Between a hotplate's heated tray and the aluminium body below it goes a screen against radiant heat. Take the motor's axis as the datum.

- Four posts with M3 studs at (±38, ±38) carry the hot plate. Ceramic spacers 7 mm across clamp the screen from above and below.
- A rotor that sweeps 48.4 mm is fitted upwards through the middle after the screen is in.
- A ceramic lead bush, 11.6 mm across, passes at (-43, 4). Its 14.4 mm collar stays below.
- An M4 earth stud is pressed in at (-30, -20).
- The heated pan above is 120 mm square with 11 mm corners, and the screen should not show beyond it.
- The tray above may reach 250 °C; spills are possible.
- Quantity: 20,000 a year.

A screen works by sending little heat on, so its underside should be bright metal. Aluminium 5052 stays bright, resists spills and carries the earth stud. The underside is left bare; the top face is painted dark grey.

It is a flat blank, 1 mm thick and 114 mm square with 8 mm corners, so it stays 3 mm inside the pan's outline all round. There are no bends: the spacers hold it flat at four points, and a progressive die pierces the holes and then blanks the outline.

The centre hole is 52 mm, which leaves the rotor 1.8 mm all round on its way through. Holes of 3.5 mm slip over the M3 studs with room for the hot parts to grow. The bush hole is 12 mm, smaller than the bush's collar, so the collar is trapped beneath it. The earth stud gets a 4 mm hole with 8 mm of metal between it and the centre hole.

The model, in CadQuery:

```python
"""Heat shield."""

import cadquery as cq

OPENING = 52
LAYER, LAYER_R = 112, 7  # the heated tray above: side and corner radius
BUSH_AT = (-43, 4)
BUSH_HOLE = 12
SHIELD_STUD_AT = (-30, -20)
SHIELD = 114
SHIELD_T = 1
POSTS = [(x, y) for x in (-38, 38) for y in (-38, 38)]
SPACER_BORE = 3.5
SHIELD_R = LAYER_R + (SHIELD - LAYER) / 2  # the sheet follows the pan's outline

SHIELD_HOLES = [(OPENING, [(0, 0)]), (SPACER_BORE, POSTS), (BUSH_HOLE, [BUSH_AT]), (4, [SHIELD_STUD_AT])]

sheet = (
    cq.Workplane("XY")
    .rect(SHIELD, SHIELD)
    .extrude(SHIELD_T)
    .edges("|Z")
    .fillet(SHIELD_R)
)
for d, places in SHIELD_HOLES:
    sheet = sheet.cut(cq.Workplane("XY").pushPoints(places).circle(d / 2).extrude(SHIELD_T))

result = sheet
```
